Design a cover for the front winding head of a fan motor whose rotor turns round the outside. The rotor's dome has open sectors right in front of the head. The cover should shield the inner part of the head and the upper edge of its bore, yet let cooling air through.

Heights are from the top of the laced head, on the motor's axis:

- The head is a ring with a 45.4 mm bore over its lacing. Its top is flat out to 80 mm diameter.
- The dome's inner face turns at +5.7 mm.
- A turning boss, about 31 mm across, reaches down through the bore to −12.3 mm.

Stay at least 2 mm from everything that turns. The cover carries no working load, only the motor's vibration. It goes on before the stator is varnished and baked. A thermal contact in the winding opens at 150 °C; outside air is −20 to +70 °C, with condensation at standstill. Yearly need: 20,000.

The cap is a flat ring with a collar. The ring, 74 mm across and 1.5 mm thick, lies on the head and leaves its outer edge open to the air. The collar reaches 8 mm into the bore and covers the wires nearest the turning boss. It measures 45 mm across at its tip and 45.4 mm at its root, so it enters easily and centres the cap in the lacing.

Twelve 6.5 mm holes let air reach the covered copper. They also let varnish in, which bonds the cap to the head, so it needs no clips or screws.

A rim rises 1.5 mm above the ring and stiffens its free edge. Its top is at +3 mm, which leaves 2.7 mm to the dome. The 42 mm bore clears the boss by more than 5 mm.

I mould it in flame-retardant PA6 with 30% glass, which insulates and melts well above the 150 °C cut-out. Walls are all near 1.5 mm and drafted, so a plain two-plate mould makes it.

The part in FreeCAD (millimetres):

```python
"""Winding cap."""

import math

import FreeCAD as App
import Part
from FreeCAD import Vector

CAP_IN, CAP_OUT, CAP_T, CAP_COLLAR = 21, 37, 1.5, 8
CAP_HOLES, CAP_HOLE_D, CAP_HOLE_R = 12, 6.5, 30.5


def turned(*corners):
    """A solid of revolution from corners (r, z) or (r, z, fillet radius)."""
    points = [Vector(c[0], 0, c[1]) for c in corners]
    bends = []
    for i, corner in enumerate(corners):
        p = points[i]
        if len(corner) == 3:
            radius = corner[2]
            u = (points[i - 1] - p).normalize()
            v = (points[(i + 1) % len(points)] - p).normalize()
            half = u.getAngle(v) / 2
            setback = radius / math.tan(half)
            middle = p + (u + v).normalize() * (radius / math.sin(half) - radius)
            bends.append((p + u * setback, middle, p + v * setback))
        else:
            bends.append((p,))
    edges = []
    for i, bend in enumerate(bends):
        edges.append(Part.LineSegment(bends[i - 1][-1], bend[0]).toShape())
        if len(bend) == 3:
            edges.append(Part.Arc(*bend).toShape())
    section = Part.Face(Part.Wire(edges))
    return section.revolve(Vector(0, 0, 0), Vector(0, 0, 1), 360)


cap = turned((CAP_IN, CAP_T), (CAP_IN + 0.2, -CAP_COLLAR), (CAP_IN + CAP_T, -CAP_COLLAR), (CAP_IN + CAP_T + 0.2, 0, 0.8),
             (CAP_OUT, 0), (CAP_OUT - 0.1, 2 * CAP_T), (CAP_OUT - CAP_T, 2 * CAP_T), (CAP_OUT - CAP_T - 0.1, CAP_T, 0.5))
hole = Part.makeCylinder(CAP_HOLE_D / 2, CAP_T + 2, Vector(CAP_HOLE_R, 0, -1))
cap = cap.cut([hole.rotated(Vector(0, 0, 0), Vector(0, 0, 1), i * 360 / CAP_HOLES) for i in range(CAP_HOLES)])

result = cap
Part.show(result)
```
